The floor of a laboratory machine's cabinet has to close the frame under a vacuum pump and still let air in. Positions are from the cabinet's middle, x to the right and y to the rear.

- It lies on two side rails with M5 threads at x = ±300, y = -200, 0 and 200 mm.
- Two cross rails, 40 mm wide, support it at y = -180 and 60 mm.
- The 26 kg pump stands on 30 mm rubber mounts above these rails, at x = -60 and 140 mm. Their M6 studs screw into the rails.
- A drip tray, 150 x 400 mm, lies under the pump, centred on (40, -60).
- Up to 250 m³/h of air is drawn in from below.
- Room: 622 mm in x, 580 mm in y. It goes in from the side, between posts 580 mm apart.
- The machine is rolled about, so weight counts.
- 20 a year.

The rails carry the pump, because its mounts stand right above them. The shelf is only clamped in between, so a flat sheet is enough: 3 mm 5052 aluminium, laser-cut, with no folds. It weighs 341,000 mm² x 3 mm x 2.68 g/cm³ = 2.7 kg, about a third of the same sheet in steel.

At 616 x 576 mm it passes between the posts with 2 mm on each side. Six 5.5 mm holes take the screws to the side rails, and four of 6.6 mm let the mounts' studs through.

Air enters by 24 slots of 8 x 70 mm. They all lie left of the pump, beyond the drip tray, so that spilt oil doesn't run straight through. The cross rails cover the ends of sixteen slots, which leaves about 10,000 mm² open. At 250 m³/h that means 0.069 m³/s / 0.0101 m² = 7 m/s if all the air comes this way; the airflow is to be tested.

The part in CadQuery (millimetres):

```python
"""Shelf."""

import cadquery as cq

CLEAR = {3: 3.4, 4: 4.5, 5: 5.5, 6: 6.6, 8: 9, 10: 11, 12: 13.5}
FOOTPRINT = 660
TUBE = 40
INNER = FOOTPRINT / 2 - TUBE
PUMP_RAIL_YS = (-180, 60)
RAIL_HOLES = (-200, 0, 200)
SHELF_T, SHELF_SCREW_X = 3, 300
PANEL_GAP = 2
DOOR_W = 2 * (INNER - PANEL_GAP)
PUMP_FEET_SPAN = 200
PUMP = (40, sum(PUMP_RAIL_YS) / 2)
PUMP_FEET = [(PUMP[0] + side * PUMP_FEET_SPAN / 2, y) for side in (-1, 1) for y in PUMP_RAIL_YS]

shelf = (
    cq.Workplane("XY")
    .box(2 * (SHELF_SCREW_X + 8), DOOR_W, SHELF_T, centered=(True, True, False))
    .edges("|Z")
    .fillet(4)
    .faces(">Z")
    .workplane(origin=(0, 0, 0))
    .pushPoints([(x, y) for x in (-SHELF_SCREW_X, SHELF_SCREW_X) for y in RAIL_HOLES])
    .hole(CLEAR[5])
    .faces(">Z")
    .workplane(origin=(0, 0, 0))
    .pushPoints(PUMP_FEET)
    .hole(CLEAR[6])
)

# the cooling air comes in here
vents = (
    cq.Workplane("XY", origin=(-180, -60, 0))
    .rarray(20, 150, 8, 3)
    .rect(8, 70)
    .extrude(SHELF_T)
    .edges("|Z")
    .fillet(3)
)

result = shelf.cut(vents)
```
